Design the blade for a two-bladed folding propeller that turns anticlockwise seen from above. Datum: the blade's pivot, 42 mm from the rotor's axis.

The blade swings on a steel bush 7.95 mm in diameter, between two PTFE washers of 16 mm. Between the washers there are 11 mm. The hub's centre block begins 16 mm inboard of the pivot, and the blade swings up to 119.5° each way past it. The tip may reach 400 mm from the rotor's axis: beside the front rotors an antenna's rod stands at the tip's height, 410 mm from that axis.

In hover each blade lifts about 34 N at 3,000 rpm, at full thrust 75 N at up to 4,600 rpm. The motor gives 2.5 N m steadily for both blades, so drag counts. It flies in spray at up to 40 °C and is replaced in the field, so it should be cheap. Two rotors of each craft turn this way: 1,600 a year.

A twisted, tapering blade at 1,600 a year is a moulding job. PA6-GF30 brings the stiffness at a low price.

The tip ends 349 mm from the pivot, 391 mm from the rotor's axis. The chord is widest, 58 mm, at 92 mm out. Pitch falls from about 16° there to 7° near the tip, since the outer blade moves faster.

The blade weighs about 63 g, centred 171 mm from the axis, so at 4,600 rpm it pulls 0.063 x 0.171 x 482² = 2.5 kN. The root is therefore 28 mm across and the full 11 mm thick, which keeps the eye's net section at 13 MPa. It clears the centre block by 2 mm. Narrow 2 mm slots from below core the thick root and leave 3.5 mm of skin.

The blade rises about 14 mm toward its tip. Its own pull tries to straighten it, which works against the thrust's bending at the neck. Both grow with speed squared, so this holds at every speed.

CAD program (FreeCAD, mm):

```python
"""Blade CCW."""

import math
import FreeCAD as App
import Part
from FreeCAD import Vector

ROOT_D, ROOT_T, ROOT_BORE, ROOT_NOSE, BLADE_LAND = 28, 11, 8.2, 28, 0.9  # the eye holds 2.5 kN at 4,600 rpm with 13 MPa on its net section
ROOT_SKIN, CORE_WIDE, CORE_R = 3.5, 2, 9  # narrow slots along the line of pull core the root from below
CORE_ARCS, CORE_SLOTS = [(57, 76), (160, 40), (227, 76)], [(8.5, 22, 0), (9, 17, 5), (9, 17, -5)]  # start and sweep; from x, to x, y
BLADE_ROWS = [(7, 11, 0, -11, 0, 6, 1), (20, 14, 0.5, -14, -0.5, 5.6, 0.8), (34, 17, 3, -19, -4, 5.3, 0.5), (50, 20, 5.5, -26, -8, 5, 0.2), (68, 23, 6.5, -31, -10, 4.7, 0),
              (92, 24, 7.5, -32, -8.5, 4.4, 0), (124, 24, 8, -30, -6, 4.2, 0), (160, 23, 9, -27, -2.5, 4, 0), (200, 22, 10, -23, 1, 3.7, 0), (240, 20, 11, -19, 4.5, 3.3, 0),
              (278, 17, 12.5, -15, 7.5, 2.8, 0), (308, 14, 13.5, -12, 10, 2.4, 0), (328, 12, 14.2, -10, 11.5, 2.1, 0), (340, 10.5, 14.6, -8.5, 12.4, 1.9, 0), (346, 8, 14.7, -7.5, 12.8, 1.7, 0), (349, 4, 14.4, -5.5, 13.1, 1.4, 0)]
Z_AXIS = Vector(0, 0, 1)


def blade_line(row, hand, face):
    """Points from the leading to the trailing edge on the top (1), the camber line (0) or the underside (-1)."""
    x, y0, z0, y1, z1, thick, full = row
    points = []
    for s in (0, 0.05, 0.15, 0.3, 0.5, 0.7, 0.87, 1):
        foil, oval = 2.6 * math.sqrt(s) * (1 - s), math.sqrt(4 * s * (1 - s))
        half = (BLADE_LAND + (thick - BLADE_LAND) * (foil + (oval - foil) * full)) / 2
        camber = 0.16 * s * (1 - s) * (y0 - y1) * (1 - full)
        points.append(Vector(x, hand * (y0 + (y1 - y0) * s), z0 + (z1 - z0) * s + camber + face * half))
    return points


def make_spline(points):
    curve = Part.BSplineCurve()
    curve.interpolate(points)
    return curve.toShape()


def blade_section(row, hand):
    top, under = blade_line(row, hand, 1), blade_line(row, hand, -1)[::-1]
    return Part.Wire([make_spline(top), Part.makeLine(top[-1], under[0]), make_spline(under), Part.makeLine(under[-1], top[0])])


def root_section(z):
    """Outline of the root at height z, with 1.5 degrees of draft from the middle plane."""
    inset = abs(z) * math.tan(math.radians(1.5))
    rim_x, rim_y = ROOT_D / 2 * math.cos(math.radians(65)), ROOT_D / 2 * math.sin(math.radians(65))
    turn = math.atan2(ROOT_NOSE - rim_x, rim_y - 2)  # between the nose and the side
    nose_x, nose_y = ROOT_NOSE - inset, 2 - inset * math.tan(turn / 2)
    rim = Part.makeCircle(ROOT_D / 2 - inset, Vector(0, 0, z), Z_AXIS, 65, 295)
    start, end = rim.valueAt(rim.FirstParameter), rim.valueAt(rim.LastParameter)
    sides = Part.makePolygon([end, Vector(nose_x, -nose_y, z), Vector(nose_x, nose_y, z), start])
    return Part.Wire([rim] + sides.Edges)


def make_cores():
    """Slots with round ends and 1 degree of draft."""
    depth, z = ROOT_T - ROOT_SKIN, -ROOT_T / 2
    wide = CORE_WIDE / 2
    narrow = wide - depth * math.tan(math.radians(1))

    def slot_end(x, y, angle):
        end = Part.makeCone(wide, narrow, depth, Vector(0, 0, 0), Z_AXIS, 180)
        end.rotate(Vector(0, 0, 0), Z_AXIS, angle)
        end.translate(Vector(x, y, z))
        return end

    cores = []
    for start, sweep_angle in CORE_ARCS:
        section = Part.Face(Part.makePolygon([
            Vector(CORE_R - wide, 0, z), Vector(CORE_R + wide, 0, z),
            Vector(CORE_R + narrow, 0, z + depth), Vector(CORE_R - narrow, 0, z + depth),
            Vector(CORE_R - wide, 0, z)]))
        section.rotate(Vector(0, 0, 0), Z_AXIS, start)
        body = section.revolve(Vector(0, 0, 0), Z_AXIS, sweep_angle)
        a0, a1 = math.radians(start), math.radians(start + sweep_angle)
        ends = [slot_end(CORE_R * math.cos(a0), CORE_R * math.sin(a0), start + 180),
                slot_end(CORE_R * math.cos(a1), CORE_R * math.sin(a1), start + sweep_angle)]
        cores.append(body.multiFuse(ends).removeSplitter())
    for x0, x1, y in CORE_SLOTS:
        section = Part.Face(Part.makePolygon([
            Vector(x0, y - wide, z), Vector(x0, y + wide, z),
            Vector(x0, y + narrow, z + depth), Vector(x0, y - narrow, z + depth),
            Vector(x0, y - wide, z)]))
        body = section.extrude(Vector(x1 - x0, 0, 0))
        cores.append(body.multiFuse([slot_end(x0, y, 90), slot_end(x1, y, -90)]).removeSplitter())
    return cores


def make_blade_ccw():
    blade = Part.makeLoft([blade_section(row, 1) for row in BLADE_ROWS], True, False, False, 8)
    root = Part.makeLoft([root_section(z) for z in (-ROOT_T / 2, 0, ROOT_T / 2)], True, True)
    blade = blade.fuse(root).removeSplitter()
    for core in make_cores():
        blade = blade.cut(core)
    blade = blade.cut(Part.makeCylinder(ROOT_BORE / 2, 2 * ROOT_T, Vector(0, 0, -ROOT_T)))
    return blade.removeSplitter()


result = make_blade_ccw()
Part.show(result)
```
